- Three of these carry a shelf of servo drives inside a cabinet that travels on a robot. One corner of the shelf also lies on the robot's crosswise beam, level with the pillars' tops, and is held there by two M6 screws.
- Below: a steel floor, 3 mm thick. Above: the steel shelf, also 3 mm. The clear gap is 123 mm.
- Both sheets have a 6.6 mm hole on the pillar's axis, and are reached from their far sides. Under one of the three, the floor lies on a 25 mm steel plate with the same hole, and the screw comes up through both.
- The loaded shelf weighs about 11 kg and is accelerated sideways at 9 m/s². Assume that the three share this equally.
- Dry, filtered air; cables pass close by.
- 900 a year.

Each pillar takes a third of 11 x 9 = 99 N, so 33 N sideways. Held at both ends, it bends with 33 x 123 / 2 = 2,030 N mm. On a 16 mm bar with a 6 mm hole that is about 5 MPa, so strength does not set the diameter. The end faces do: 16 mm gives the thin sheets a broad seat. The shelf's centre of mass lies outside the triangle of the three, so what keeps it from rocking is its corner on the crosswise beam.

Aluminium bar, 6061, is light on a moving carriage and cuts fast. The bright surface stays as bought. Each end is only faced to the 123 mm length, chamfered by 0.5 mm so that it cannot nick a cable, and tapped M6, 15 mm deep. Both ends are alike, so the pillar cannot be fitted upside down.

CAD program (CadQuery, mm):

```python
"""Shelf pillar."""

import math
import cadquery as cq

PITCH = {3: 0.5, 4: 0.7, 5: 0.8, 6: 1, 8: 1.25, 10: 1.5, 12: 1.75, 16: 2}
TAP_DRILL = {3: 2.5, 4: 3.3, 5: 4.2, 6: 5, 8: 6.8, 10: 8.5, 12: 10.2, 16: 14}
LEAD_IN = 0.5
THICK = 3
PILLAR_D, POST_THREAD = 16, 15
SHELF_Z = 126


def tap(d, depth):
    """A blind thread, with its pilot hole three pitches deeper."""
    core, floor = TAP_DRILL[d] / 2, depth + 3 * PITCH[d]
    tip = floor + core * math.tan(math.radians(20))
    return (
        cq.Workplane("XZ")
        .polyline([(0, 0), (d / 2, 0), (d / 2, -depth), (core, -depth), (core, -floor), (0, -tip)])
        .close()
        .revolve(360, (0, 0, 0), (0, 1, 0))
    )


d = PILLAR_D
length = SHELF_Z - THICK
screw = 6

thread = tap(screw, POST_THREAD)

result = (
    cq.Workplane("XY")
    .circle(d / 2)
    .extrude(length)
    .faces("<Z or >Z")
    .edges()
    .chamfer(LEAD_IN)
    .cut(thread.mirror("XY"))
    .cut(thread.translate((0, 0, length)))
)
```
